Three flat lithium cells in a small quadcopter's pack must be joined in series, and this part does it at their tab ends. Datum: y across the pack from its centre, z up from the pack's seat.

- Cells: 30 mm wide, 6 thick, stacked from z = -4 to 14. Each has two tabs, 0.2 mm thick and up to 6 wide, at y = ±9.5 on its middle plane: z = -1, 5 and 11. The middle cell is turned over, so plus and minus alternate up each side. The last 3 mm of each cell at this end is only a sealed edge, 0.4 mm thick, on the middle plane; a foam strip fills the space above it and parts the top cell from the braids' ends.
- Two flat 4 mm² braids lead from the stack's poles to the pack's plug. Two thin balancing wires leave from the joints between cells.
- Room: 1.4 mm between the cells' ends and the pack's wall, solder included; 30.2 mm wide; roof at z = 16.3. The wall ends at z = 4, and braids and wires leave over it.
- 11.1 V, 41 A peak.
- 120 a year, soldered by hand.

With the middle cell turned over, each plus tab lies directly above or below the next cell's minus tab. A board across the ends can therefore join them by short, wide copper, and no tab has to be bent.

Each tab has its own slot, 7 x 1 mm with round ends, whose straight part is 6 mm, the widest tab. The cells' positions fix all six. The braids get two slots of 3.8 x 1.9 mm at z = 12.5, between the top tabs, 2.6 mm either side of the centre. Two 0.8 mm holes at z = 8 take the balancing wires, midway between the upper two rows of tabs.

The board is FR4, etched with heavy copper on several layers for the 41 A. At 0.8 mm thick it leaves 0.6 mm of the 1.4 mm gap for solder. It is 30 mm wide and runs from z = -4 to 16, just under the roof, with 1 mm corners.

The part in build123d (millimetres):

```python
"""Tab board. Stands across the cells' ends: its x is the pack's -y, its y the pack's z. Each tab has a slot of its own."""

from build123d import *

CELL_W = 30
CELL_T = 6
CELLS = 3
TERRACE_Z = CELL_T / 2
TAB_Y, TAB_SLOT, LEAD_Y, LEAD_SLOT, LEAD_Z = 9.5, (7, 1), 2.6, (3.8, 1.9), 12.5  # slots of the tab board
TAB_BOARD_T = 0.8
TAB_BOARD_TOP = 16
WIRE_HOLE = 0.8
BELLY_H = 5
BELLY_FLOOR = 1
CELL_Z = BELLY_FLOOR - BELLY_H
TAB_ZS = [CELL_Z + i * CELL_T + TERRACE_Z for i in range(CELLS)]
TAPS = [(y, TAB_ZS[1] + CELL_T / 2) for y in (10.5, 7.5)]  # y, z: the wires from the cells' two joints leave the tab board here


def span(x0, x1, y0, y1, corner=0.0):
    """A rectangle between those lines."""
    with BuildSketch() as outline:
        with Locations(((x0 + x1) / 2, (y0 + y1) / 2)):
            Rectangle(abs(x1 - x0), abs(y1 - y0))
        if corner:
            fillet(outline.vertices(), corner)
    return outline.sketch


with BuildPart() as board:
    with BuildSketch():
        add(span(-CELL_W / 2, CELL_W / 2, CELL_Z, TAB_BOARD_TOP, 1))
        with Locations(*[(side * TAB_Y, z) for z in TAB_ZS for side in (1, -1)]):
            SlotOverall(*TAB_SLOT, mode=Mode.SUBTRACT)
        with Locations(*[(side * LEAD_Y, LEAD_Z) for side in (1, -1)]):
            SlotOverall(*LEAD_SLOT, mode=Mode.SUBTRACT)
        with Locations(*[(-y, z) for y, z in TAPS]):
            Circle(WIRE_HOLE / 2, mode=Mode.SUBTRACT)
    extrude(amount=TAB_BOARD_T)

result = board.part
```
